A toy's hand lever needs a spring detent that clicks along a toothed plate and stays where it is left.

Datum: the notch position on the lever's centre line, at the lever's back face; x runs toward the finger end, z toward the plate.

- Lever: z 0 to 1.5 mm. It has a slot 1.5 mm wide from x -2.5 to 1.5, a slot 2 mm wide from 7.2 to 22.8, and a 1.5 mm hole at 25.3.
- Toothed plate: z 1.8 to 3.3 mm, on the pivot's side of the notch position. Its notches have their bottom at x -0.55 and a radius of 0.75 mm, and the teeth rise 0.6 to 0.8 mm.

Press into the notch with about 8 N, and spring back from 0.95 mm of travel. Keep within 15 mm in front of the lever's back face and 4 mm behind it. Damp sand and children's fingers. Two per toy, 100,000 a year.

A single 1.1 mm wire of 301 stainless is pawl, spring and fastening, and needs no paint in damp sand.

It starts with a finger along the plate's face, which keeps the wire from slipping off the teeth. Then it crosses the teeth through the short slot, runs behind the lever and comes out through the long slot in a loop about 12 mm high. The loop is the spring: its length keeps the rate low, and it has the gentlest bends, 7 and 5 mm. The tail goes round the web beyond the long slot, up through the hole, and is clinched back over the web, so it can't be pushed out.

The loop is formed 0.9 mm more open than it sits. At an estimated 8.6 N/mm that gives 0.9 x 8.6 = 7.7 N in the notch. I estimate 1250 MPa at full travel; force and set are still to be tested.

The model, in CadQuery:

```python
"""Latch spring. Finger over the toothed plate's face, pawl across its teeth, a loop through the lever's long slot, and a tail clinched round the web beyond it."""

from math import radians, tan
import cadquery as cq

LATCH_WIRE = 1.1
LATCH_R = 2.2
LOOP_START, LOOP_END, LOOP_TOP, LOOP_LEAN = 9.5, 20.5, 11.5, 20
ANCHOR, ANCHOR_R = 25.5, 1.5  # the latch's tail is clinched in a hole of its own
LOOP_FLANK = [(LOOP_END + z * tan(radians(LOOP_LEAN)), z) for z in (LOOP_TOP, -1.9)]
LATCH_PATH = [(-5.5, 4.3), (0, 6.3), (0, -2.7), (LOOP_START, -0.5), (LOOP_START, LOOP_TOP), *LOOP_FLANK, (ANCHOR, -1.9), (ANCHOR, 2.6), (ANCHOR - 2.7, 2.1)]
LATCH_RADII = [LATCH_R, LATCH_R, LATCH_R, 7, 5, LATCH_R, LATCH_R, ANCHOR_R]


def curve(points, radii):
    """Straight lines through the points, with an arc at each corner."""
    p = [cq.Vector(*q) for q in points]
    wire = cq.Workplane("XZ").moveTo(p[0].x, p[0].y)
    for before, corner, after, r in zip(p, p[1:], p[2:], radii):
        a, b = (corner - before).normalized(), (after - corner).normalized()
        setback = r * tan(a.getAngle(b) / 2)
        start, end = corner - a * setback, corner + b * setback
        wire = wire.lineTo(start.x, start.y).tangentArcPoint((end.x, end.y), relative=False)
    return wire.lineTo(p[-1].x, p[-1].y).wire()


(x0, z0), (x1, z1) = LATCH_PATH[:2]
end_plane = cq.Plane(origin=(x0, 0, z0), xDir=(0, 1, 0), normal=(x1 - x0, 0, z1 - z0))

result = cq.Workplane(end_plane).circle(LATCH_WIRE / 2).sweep(curve(LATCH_PATH, LATCH_RADII))
```
